This part is the fixed shell round a strain-wave gear in a robot joint. It passes the joint's torque from a sensor disc to the arm's casting: 270 N m rated, 480 N m peak. 80 a year.

Heights run from the output bearing's front face into the joint; sizes across are diameters.
- Output bearing: 146, back face at 16, stepped down to 143.6 over its last 2.3. Eight M5 screws on a 134 circle pass through it and this part into the casting. The bearing's inner ring turns: 115.9 across, its back face at 16 too.
- Casting: seat at 21, with a bore of at least 118.1 beyond.
- Gear's rigid ring: 110, up to 35, with screw heads to 40. It turns.
- Flexible cup: 82, up to 51. It needs 1.5 a side.
- Sensor disc: 114.6, seated at 51 and 7 thick. Above it lies a motor flange of the same diameter. Both are held by sixteen M4 x 16 screws on a 105 circle; the flange is 3 thick.
- Bearing, disc and motor must share one axis. Grease inside.

The part has to line up three neighbours, so each gets a lip cut about the same axis. The front lip fits over the bearing's step. The rear one, bored to 114.62 mm, runs to height 60 and holds both the sensor disc and the first 2 mm of the motor's flange.

A flange 146 mm across is clamped between bearing and casting, 5 mm thick at the screws. Behind it the body is 118 mm outside and 112 mm inside, which clears the turning ring by 1 mm a side. At peak torque this 3 mm wall sees 480,000 / (2 pi x 57.5² x 3) = 8 MPa.

A plain front face would rub on the bearing's turning inner ring: both would lie at height 16 and overlap from 112.6 to 115.9 mm across, with no gap. So this face is turned back by 0.5 mm, to height 16.5, from the bore out to 118 mm across. The bearing's fixed ring seats on the face outside that.

An inner shoulder from 40.7 to 51 mm carries the sensor disc and is deep enough for the M4 threads. It starts 0.7 mm behind the ring's screw heads, and its 86 mm bore leaves the cup 2 mm a side.

All of it is round, so it is turned from 7075-T6 bar, which is light and strong enough for the small threads, then drilled and tapped.

The part in FreeCAD (millimetres):

```python
"""Large gear housing."""

import math
import FreeCAD as App
import Part
from FreeCAD import Vector

Z = Vector(0, 0, 1)
PITCH = {3: 0.5, 4: 0.7, 5: 0.8, 6: 1, 8: 1.25, 10: 1.5, 12: 1.75, 16: 2, 24: 1.5}
CLEAR = {3: 3.4, 4: 4.5, 5: 5.5, 6: 6.6, 8: 9, 10: 11, 12: 13.5, 16: 17.5}
pilot_play = 0.01
register = (1.2, 2)
face_relief = (1, 0.5)  # on the radius beyond the output bearing's race, and its depth


class Drive:
    """The sizes of a joint cartridge. Its z runs from the output bearing's front face into the casting; sizes across are radii.
    A bolt circle is radius, count, thread and length; by friction each holds about three times the torque of weight and payload."""

    def __init__(self, ring, race, body, lip, cross_w, flange, mount, spline, spline_w, spline_bolts, cup, cup_l, disc_t, rim):
        self.ring, self.race, self.body, self.cross_w, self.flange, self.mount = ring, race, body, cross_w, flange, mount
        self.spline, self.spline_w, self.spline_bolts, self.cup = spline, spline_w, spline_bolts, cup
        self.disc_t, self.rim = disc_t, rim
        self.disc = self.body - lip
        self.gear_z = self.cross_w + self.flange
        self.disc_z = self.gear_z + cup_l
        self.motor_z = self.disc_z + self.disc_t


LARGE = Drive(ring=73, race=58, body=59, lip=1.7, cross_w=16, flange=5,
              mount=(67, 8, 5, 25), spline=55, spline_w=14, spline_bolts=(50, 12, 5, 30), cup=41, cup_l=30,
              disc_t=7, rim=(52.5, 16, 4, 16))


def circle(r, count, start=0):
    return [(r * math.cos(a), r * math.sin(a)) for a in (math.radians(start + k * 360 / count) for k in range(count))]


def broken(profile):
    """The corners of a profile; a third number chamfers that corner."""
    points = []
    for before, (r, z, *edge), after in zip(profile[-1:] + profile[:-1], profile, profile[1:] + profile[:1]):
        for other in (before, after) if edge else ():
            far = math.dist(other[:2], (r, z))
            points.append((r + (other[0] - r) * edge[0] / far, z + (other[1] - z) * edge[0] / far))
        points += [] if edge else [(r, z)]
    return points


def half_section(profile):
    points = [Vector(r, 0, z) for r, z in broken(profile)]
    return Part.Face(Part.makePolygon(points + points[:1]))


def gear_housing_profile(j):
    """A lip at each end centres it on the output bearing, and the sensor disc and motor cup in it.
    Its front face is turned back round the bore, clear of the bearing's turning ring."""
    step, end, lip, front = j.gear_z + j.spline_w + j.spline_bolts[2] + 0.7, j.motor_z + 2, j.ring - register[0] + pilot_play, j.cross_w - register[1]
    seat, back = j.race + face_relief[0], j.cross_w + face_relief[1]
    return [(j.spline + 1, back, 0.3), (seat, back), (seat, j.cross_w), (lip, j.cross_w), (lip, front, 0.3), (j.ring, front, 0.3), (j.ring, j.gear_z, 0.6), (j.body, j.gear_z), (j.body, end, 0.5),
            (j.disc + pilot_play, end, 0.4), (j.disc + pilot_play, j.disc_z), (j.cup + 2, j.disc_z, 0.5), (j.cup + 2, step, 0.5), (j.spline + 1, step)]


def gear_housing_holes(j):
    """The cutters of its bolt holes. A blind thread is drilled two pitches deeper."""
    r, count, m = j.mount[:3]
    tools = [Part.makeCylinder(CLEAR[m] / 2, j.flange, Vector(x, y, j.cross_w), Z) for x, y in circle(r, count, 180 / count)]
    r, count, m, length = j.rim
    depth = length - 3 - j.disc_t + 1.5 * PITCH[m]
    for x, y in circle(r, count, 45):
        mouth = Vector(x, y, j.disc_z)
        tools.append(Part.makeCylinder(m / 2, depth, mouth, Z * -1))
        tools.append(Part.makeCylinder(m / 2 - PITCH[m] / 2, depth + 2 * PITCH[m], mouth, Z * -1))
    return tools


def make_gear_housing(j):
    body = half_section(gear_housing_profile(j)).revolve(Vector(0, 0, 0), Z, 360)
    return body.cut(gear_housing_holes(j))


result = make_gear_housing(LARGE)
Part.show(result)
```
